Behind a delivery robot's screen sits a plastic neck cover with the emergency stop button. One bracket must hold this cover and a small camera that looks at the ceiling. Positions are from the midpoint between the two mounting threads, in mm.
- Mounting: a steel face that leans back 21° from vertical, with two M4 threads 20 apart, side by side.
- Cover: the inner face of its vertical rear wall is 118 behind the datum. Two M3 countersunk screws come through it from behind, 24 apart and 27 above the datum.
- Camera: 28 × 28, stuck down level, its base 17 above the datum and its centre 81 behind.
- Room at the rear wall: 55 wide; the cover's roof is 37.5 above the datum.
- Load: a hard push of 60 N forward on the stop button, 64 below the cover's screws.
- Dry, indoors. 2,000 a year.

Three faces are wanted: one leaning 21°, one level, one upright. A single strip of 3 mm steel with two bends gives all three, and laser cutting and bending needs no tool of its own.

The strip is 40 mm wide. That fits the 55 mm inside the cover and leaves 6 mm each side of the 28 mm camera. The foot lies on the leaning face with two 4.5 mm holes, the shelf runs back level under the camera, and the tab turns up against the cover's rear wall. The tab stops 3.5 mm below the roof and has two M3 threads, six turns each in 3 mm of steel.

The push on the button acts about 52 mm below the shelf. If the cover's lower edge gives no help, the shelf bends under 60 × 52 = 3,100 N·mm, and 3,100 / (40 × 3² / 6) = 52 MPa. Zinc plating is enough indoors.

CAD program (build123d, mm):

```python
"""Neck bracket. x is forward, y left, z up; the origin lies on the floor under the robot's drive axle, and the brief's datum is at (-115.3, 0, 1266)."""

import math
from build123d import *

CLEAR = {3: 3.4, 4: 4.5, 5: 5.5, 6: 6.6, 8: 9}
PANEL_T = 2.5
HOOD_X = -236
NECK_TOP = 1306
HEAD_AT, HEAD_LEAN = (-53.5, 0, 1264), 21
HEAD_T = 52
NECK_SCREWS = [(12, 1293), (-12, 1293)]
HEAD_BRACKET_T = 5
NECK_BRACKET_Z, NECK_BRACKET_T, NECK_BOLTS = 1283, 3, [(10, 24), (-10, 24)]


def sin(degrees):
    return math.sin(math.radians(degrees))


def cos(degrees):
    return math.cos(math.radians(degrees))


def tan(degrees):
    return math.tan(math.radians(degrees))


def facing(at, turn=0, tilt=0):
    """A plane that looks forward, turned to the left and tilted up; its y runs upward."""
    return Plane(at, (-sin(turn), cos(turn), 0), (cos(turn) * cos(tilt), sin(turn) * cos(tilt), sin(tilt)))


HEAD = facing(HEAD_AT, 0, HEAD_LEAN)


def figure(points):
    """A polygon; a third number rounds that corner."""
    turn = sum(a[0] * b[1] - a[1] * b[0] for a, b in zip(points, [*points[1:], points[0]]))
    with BuildSketch() as sketch:
        Polygon(*[p[:2] for p in (points if turn > 0 else points[::-1])], align=None)
        for x, y, radius in (p for p in points if len(p) > 2):
            fillet(sketch.vertices().sort_by_distance((x, y, 0))[0], radius)
    return sketch.sketch


def prism(plane, points, start, end):
    with BuildPart() as part:
        with BuildSketch(plane.offset(start)):
            add(figure(points))
        extrude(amount=end - start)
    return part.part


def across(points, y0=-300, y1=300):
    """An (x, z) outline drawn across the robot."""
    return prism(Plane.XZ, points, -y1, -y0)


def rod(plane, d, start, end):
    return Solid.make_cylinder(d / 2, end - start, plane.offset(start))


def strip(line, t, bend=1):
    """The section of a sheet whose middle follows this line; bend is the inner radius, in thicknesses."""
    ways = [(Vector(b) - Vector(a)).normalized() for a, b in zip(line, line[1:])]
    rails = {1: [], -1: []}
    for k, point in enumerate(line):
        a, b = ways[max(k - 1, 0)], ways[min(k, len(ways) - 1)]
        mitre, turn = Vector(-a.Y - b.Y, a.X + b.X) * (t / 2 / (1 + a.dot(b))), a.cross(b).Z
        for side, rail in rails.items():
            corner = Vector(point) + mitre * side
            rail.append((corner.X, corner.Y, t * (bend if turn * side > 0 else bend + 1)) if abs(turn) > 1e-6 else (corner.X, corner.Y))
    return rails[1] + rails[-1][::-1]


def holes(plane, spots, d, start=-8, end=8):
    return [rod(plane.shift_origin(plane.from_local_coords(spot)), d, start, end) for spot in spots]


BRACKET_FACE = HEAD.offset(-HEAD_T)

foot, high = BRACKET_FACE.from_local_coords((0, 14, -HEAD_BRACKET_T - NECK_BRACKET_T / 2)), NECK_BRACKET_Z - NECK_BRACKET_T / 2
tab = HOOD_X + PANEL_T + NECK_BRACKET_T / 2
with BuildPart() as part:
    add(across(strip([(foot.X, foot.Z), (foot.X - (high - foot.Z) * tan(HEAD_LEAN), high), (tab, high), (tab, NECK_TOP - 6)], NECK_BRACKET_T), -20, 20))
    add(holes(BRACKET_FACE.offset(-HEAD_BRACKET_T), NECK_BOLTS, CLEAR[4]) + holes(Plane.YZ.offset(tab), NECK_SCREWS, 3), mode=Mode.SUBTRACT)

result = part.part
```
